- Datum: the carrier's underside, on the pipette's axis; front is the rack's side.
- Job: carry the thumb's push from the button to a pawl that drives a rack. Stroke 8.5 mm, 35 N.
- It slides in a cup of 18 mm bore and lands on the cup's floor.
- Return spring: 6.4 mm outside, 23.5 mm long at rest, standing on that floor.
- Pawl: 1.9 mm thick, on a 2.5 x 12 mm pin 5.2 mm ahead and 26 mm up. Its working edge is 11.6 mm ahead of the axis.
- Pawl spring: 2.4 mm outside, seated 3.2 mm behind the axis, 19 mm up.
- Head cover: 11.5 mm bore with two side slots, 2.5 mm wide, within a 15.4 mm tube. Their upper ends stop the carrier at 59 mm.
- Button on top: 2.2 mm screw, 8.2 mm pilot depth, two notches 2.2 mm wide centred near 4.4 mm each side.
- The stopping height must repeat within microns.
- 20,000 a year.

How hard the thumb lands varies from press to press, and any give between stop and pawl would show in the stopping height. That calls for a stiff material: PBT with 30% glass, moulded.

The base is a 17.7 mm disc that guides the carrier in the cup. The return spring needs 23.5 mm, but only 8.5 mm is free under the disc at rest, so 15 mm of it sits in a bore inside.

The pawl hangs in a slit about 2.2 mm wide between two cheeks. Its pin is a plain slip fit: the cup's wall is too close for it to leave either cheek, so nothing has to be pressed.

Above that the shank is a cross, which avoids a thick core. The pawl's load is off the axis, at most 35 x 11.6 = 406 N mm; the 11.1 x 2 mm web sees about 10 MPa. The side fins, 14.8 mm across, run in the cover's slots and stop the carrier turning. Two lugs on top key the button.

CAD program (CadQuery, mm):

```python
"""Pawl carrier."""

import cadquery as cq
from math import asin, atan2, degrees, hypot, radians, tan

DRAFT = 0.55  # degrees
GATE_FLAT = 0.5  # keeps a gate's stub off the next piece
STROKE = 8.5  # of the button
FLANGE_Z = 114
LEDGE = 5.5
SHELF = 108
BUTTON_STEM_D = 11.1
CAM_R = 9
CAM_FLOOR = 2
CARRIER_L, FIN_R, FIN_T, RETURN_SEAT = 59, 7.4, 2, 15
LUG_Y, LUG_L, LUG_H = 4.4, 1.8, 1
PAWL_X = 5.2
PAWL_Z = 26
PAWL_L = 24.5
PAWL_T = 1.9
PAWL_BACK = 1
PAWL_HEEL = 1.3
PAWL_SPRING_DROP = 7
PAWL_SPRING_X = -3.2
CHEEKS_W = 8
RACK_X = 14
RACK_T = 3
TOOTH_H = 0.6
PILOT_D = 1.75
PILOT_L = 8.2
PIN_D = 2.5
SLIP = 0.06
RETURN_SPRING = (0.7, 6.4, 13, 30, RETURN_SEAT + STROKE)
BODY_Z = FLANGE_Z - LEDGE
CAM_Z = BODY_Z + SHELF
CARRIER_Z = CAM_Z + CAM_FLOOR + STROKE
PAWL_REACH = RACK_X - RACK_T + TOOTH_H - PAWL_X
PAWL_REST_X = (CAM_R**2 - (PAWL_T / 2) ** 2) ** 0.5 + (CARRIER_Z - CAM_Z) * tan(radians(DRAFT)) - 0.05
FOLD = degrees(atan2(PAWL_REACH, PAWL_L) - asin((PAWL_REST_X - PAWL_X) / hypot(PAWL_REACH, PAWL_L)))
PAWL_LEAN = degrees(atan2(PAWL_BACK + PAWL_HEEL, PAWL_L))
PAWL_SPRING = (0.3, 2.4, 11, 10.2, round(PAWL_X - PAWL_BACK - PAWL_SPRING_DROP * tan(radians(FOLD - PAWL_LEAN)) - PAWL_SPRING_X, 1))


def pad(x0, x1, width, z0, z1):
    """A block along x that narrows from x0 to x1."""
    inset = 2 * slope(abs(x1 - x0))
    return (
        cq.Workplane("YZ", origin=(x0, 0, (z0 + z1) / 2))
        .rect(width, z1 - z0)
        .workplane(offset=x1 - x0)
        .rect(width - inset, z1 - z0 - inset)
        .loft()
    )


def slope(length):
    return length * tan(radians(DRAFT))


cheek, slit, guide = PAWL_Z + 5.7, PAWL_T + 0.3, BUTTON_STEM_D / 2
carrier = (
    cq.Workplane("XZ")
    .polyline([(0, 0), (CAM_R - 0.15, 0), (CAM_R - 0.15, 1.8), (5.2, 2.2), (5.2, RETURN_SEAT + 1.6), (0, RETURN_SEAT + 2)])
    .close()
    .revolve(360, (0, 0), (0, 1))
)
carrier = carrier.cut(
    cq.Workplane("XY", origin=(0, CAM_R, 0)).rect(CAM_R, 2 * GATE_FLAT).extrude(3)
)
for x in (-5, 8):
    carrier = carrier.union(pad(0, x, CHEEKS_W, RETURN_SEAT + 1, cheek))

# Cross-shaped shank; the wide fins run in the cover's slots
shank_plane = cq.Workplane("XY", origin=(0, 0, cheek - 1))
shank_l = CARRIER_L - cheek + 1
shank = (
    shank_plane.rect(FIN_T, 2 * FIN_R)
    .extrude(shank_l)
    .union(
        shank_plane.polyline(
            [(x * guide, y * (FIN_T / 2 - abs(x) * slope(guide))) for x, y in ((-1, -1), (0, -1), (1, -1), (1, 1), (0, 1), (-1, 1))]
        )
        .close()
        .extrude(shank_l)
    )
    .intersect(shank_plane.circle(FIN_R).extrude(shank_l))
)
carrier = carrier.union(shank)

top = cq.Workplane("XY", origin=(0, 0, CARRIER_L))
boss_l = PILOT_L + 1.5
carrier = (
    carrier.union(cq.Workplane(obj=cq.Solid.makeCone(2.4, 2.6, boss_l, cq.Vector(0, 0, CARRIER_L - boss_l))))
    .cut(top.circle(PILOT_D / 2).extrude(-PILOT_L))
    # the button can't turn on its screw
    .union(top.pushPoints([(0, -LUG_Y), (0, LUG_Y)]).rect(FIN_T, LUG_L).extrude(LUG_H))
)
seat_r = RETURN_SPRING[1] / 2 + 0.25
carrier = carrier.cut(
    cq.Workplane(obj=cq.Solid.makeCone(seat_r + slope(RETURN_SEAT), seat_r, RETURN_SEAT))
)

# Slit for the pawl, deeper behind its eye
carrier = carrier.cut(pad(CAM_R, 1.2, slit + 0.12, -1, cheek - 1.5))
carrier = carrier.cut(pad(CAM_R, -3.2, slit + 0.12, PAWL_Z - 4, cheek - 1.5))
carrier = carrier.cut(
    cq.Workplane("YZ", origin=(PAWL_SPRING_X, 0, PAWL_Z - PAWL_SPRING_DROP))
    .circle(PAWL_SPRING[1] / 2 + 0.15)
    .extrude(12)
)
# a slip fit: the cup's wall keeps the long pin in both cheeks
carrier = carrier.cut(
    cq.Workplane("XZ", origin=(PAWL_X, 0, PAWL_Z))
    .circle((PIN_D + SLIP) / 2)
    .extrude(5, both=True)
)

result = carrier
```
